Background: a cylinder's eye swings on a fixed 40 mm pin. A screw through the pin clamps the inner ring of the eye's spherical bearing toward a cast iron face. Something must fill the gap between ring and face.

Distances run from the ring's face toward the cast face:
- cast face at 11.5 mm, with a 40 mm pin bore chamfered to 42 mm;
- ring's face: 40 mm bore, 45 mm outside;
- bearing's outer ring: ends 3 mm behind the datum and must stay free;
- eye: surrounds the gap up to 11 mm, with a 56 mm bore, and rocks 0.5° either way about a point 14 mm behind the datum.

The clamp force is about 40 kN. The place is free of oil, in workshop air. We need 300 a year.

Only the inner ring may be clamped, while the soft iron face wants a wide bearing area. So the piece is a stepped ring, 11.5 mm long.

The first 3 mm are 46 mm across, to press on the ring's 45 mm face. The contact there is about 264 mm², or 150 MPa at 40 kN, which C45 steel bears. The other 8.5 mm are 55 mm across. Against the cast iron that gives some 905 mm² and 44 MPa. The step also keeps the wide part 6 mm from the bearing's outer ring.

The 55 mm part leaves 0.5 mm all round in the eye's bore. At 0.5° the eye's edge moves 25 × 0.0087 = 0.2 mm, so it doesn't touch.

The bore is 40.1 mm, a loose fit on the pin. It's turned from steel tube, since most of a solid bar would become chips.

CAD program (build123d, mm):

```python
"""Pivot spacer. z runs along the pin toward the cast face: the bearing ring's face, from which the brief measures, is at z = 28, the cast face at z = 39.5."""

import math
from collections import namedtuple
from build123d import *

X, Y, Z = Vector(1, 0, 0), Vector(0, 1, 0), Vector(0, 0, 1)
ORIGIN = Vector(0, 0, 0)
PITCH = {3: 0.5, 4: 0.7, 5: 0.8, 6: 1, 8: 1.25, 10: 1.5, 12: 1.75, 16: 2, 20: 2.5, 24: 3}
LEAD = 0.5  # lead-in chamfer of shafts and bores
LOOSE = 0.1  # play of a loose fit
UNDERCUT = 3  # width of a round-bottomed thread relief
Profile = namedtuple("Profile", "outside inside grooves recesses undercuts", defaults=((), (), (), ()))
Seat = namedtuple("Seat", "name centre way d height lead", defaults=(0,))
Scallops = namedtuple("Scallops", "name points way centre width height")
Channel = namedtuple("Channel", "name a b way width height")


def plane(point, way, turn=0):
    """The plane through a point that faces `way`, turned about its normal."""
    across = Y if abs(way.X) > 0.9 else X
    across -= way * across.dot(way)
    return Plane(Vector(point), across.rotate(Axis(ORIGIN, way), turn), way)


def at(point, way=Z, turn=0):
    return plane(point, way, turn).location


def steps(start, *runs, side=1, lead=LEAD):
    """A stepped outline from (diameter, up to z) runs, chamfered at each outer corner. side=-1: a bore."""
    points = []
    for k, (d, end) in enumerate(runs):
        rises = k == 0 or side * (d - runs[k - 1][0]) > 3 * lead
        falls = k == len(runs) - 1 or side * (d - runs[k + 1][0]) > 3 * lead
        points += [(d - 2 * side * lead, start), (d, start + lead)] if rises else [(d, start)]
        points += [(d, end - lead), (d - 2 * side * lead, end)] if falls else [(d, end)]
        start = end
    return points


def bores(start, *runs):
    return steps(start, *runs, side=-1)


BALANCER_PIVOT, BALANCER_Y = Vector(-345, 0, 715), -230
EYE_WIDTH = 50
BALL_WIDTH = 28
PIN_D = 40
PIVOT_FACE = BALANCER_Y + EYE_WIDTH / 2 + 0.5
PIVOT_PIN = BALANCER_PIVOT + Y * (BALANCER_Y - BALL_WIDTH / 2)
EYE_SHOULDER = 56
PIVOT_SPACER = Profile(steps(BALL_WIDTH, (46, BALL_WIDTH + 3), (EYE_SHOULDER - 1, PIVOT_FACE - PIVOT_PIN.Y)),
                       bores(BALL_WIDTH, (PIN_D + LOOSE, PIVOT_FACE - PIVOT_PIN.Y)))


def outline(points):
    """A face through points (x, y), or (x, y, radius) where the corner is rounded."""
    with BuildSketch() as sketch:
        with BuildLine():
            Polyline(*[point[:2] for point in points], close=True)
        make_face()
        for x, y, radius in (point for point in points if len(point) == 3):
            fillet(sketch.vertices().sort_by_distance((x, y, 0))[0], radius)
    face = sketch.sketch.face()
    return face if face.normal_at().Z > 0 else -face


def spun(outside, inside=(), place=Location()):
    """The solid of revolution between two (diameter, z) outlines."""
    inside = list(inside) or [(0, outside[-1][1])]
    if inside[0][0] == 0:
        inside = [(0, outside[0][1]), *inside]
    section = outline([(point[0] / 2, *point[1:]) for point in (*outside, *inside[::-1])])
    return Solid.revolve(Plane.XZ * section, 360, Axis.Z).moved(place)


def turn(profile):
    """Adds a turned body with its grooves to the open part."""
    add(spun(profile.outside, profile.inside))
    for d, start, end in profile.grooves:
        add(spun([(d + 12, start), (d + 12, end)], [(d, start), (d, end)]), mode=Mode.SUBTRACT)
    for d, start, end in profile.recesses:
        add(spun([(d, start), (d, end)]), mode=Mode.SUBTRACT)
    for d, z in profile.undercuts:
        with BuildSketch(Plane.XZ) as relief:
            with Locations((d / 2 + UNDERCUT, z)):
                SlotOverall(2 * UNDERCUT, UNDERCUT)
        add(Solid.revolve(relief.sketch.face(), 360, Axis.Z), mode=Mode.SUBTRACT)


def pilot(holes):
    """Diameter and full depth of the drill that goes before a tap or reamer."""
    if holes.kind == "tap":
        pitch = holes.pitch or PITCH[holes.d]
        return round(holes.d - pitch + 0.001, 1), holes.depth + 2 * pitch
    return (holes.d - (0.2 if holes.d <= 13 else 0.5), holes.depth + 1) if holes.kind == "ream" else (holes.d, holes.depth)


def cutters(cut):
    """The solids that a machined feature takes away."""
    if isinstance(cut, Seat):
        mouth = [(cut.d, cut.height - cut.lead), (cut.d + 2 * cut.lead + 1, cut.height + 0.5)] if cut.lead else [(cut.d, cut.height + 0.5)]
        return [spun([(cut.d, 0), *mouth], place=at(cut.centre, cut.way, 11))]
    if isinstance(cut, Channel):
        with BuildPart() as channel:
            with BuildSketch(Plane((cut.a + cut.b) / 2, cut.b - cut.a, cut.way)):
                SlotCenterToCenter((cut.b - cut.a).length, cut.width)
            extrude(amount=cut.height + 0.5)
        return [channel.part.solid()]
    if isinstance(cut, Scallops):
        with BuildPart() as scallop:
            with BuildSketch():
                with Locations((cut.width, 0)):
                    SlotCenterToCenter(2 * cut.width, cut.width)
            extrude(amount=cut.height)
        return [scallop.part.solid().moved(Plane(point, point - cut.centre, cut.way).location) for point in cut.points]
    d, depth = pilot(cut)
    point_depth = 0 if cut.kind == "flat" or d > 25 else d / 2 * math.tan(math.radians(31 if cut.kind == "sink" else 20))
    shank = [(d, -cut.depth), (cut.d, -cut.depth)] if d != cut.d else []
    mouth = [(d / 2, -d / 2), (d + 0.5, 0.5)] if cut.kind == "sink" else [(cut.d / 2, 0.5)]
    section = outline([(0, -depth - point_depth), (d / 2, -depth), *[(a / 2, z) for a, z in shank], *mouth, (0, 0.5)])
    hole = Solid.revolve(Plane.XZ * section, 360, Axis.Z)
    return [hole.moved(at(point, cut.way)) for point in cut.points]


def machine(cuts):
    """Cuts seats, faces and holes in the open part."""
    add([solid for cut in cuts for solid in cutters(cut)], mode=Mode.SUBTRACT, clean=False)


profile = PIVOT_SPACER
cuts = ()

with BuildPart() as piece:
    turn(profile)
    if cuts:
        machine(cuts)

result = piece.part
```
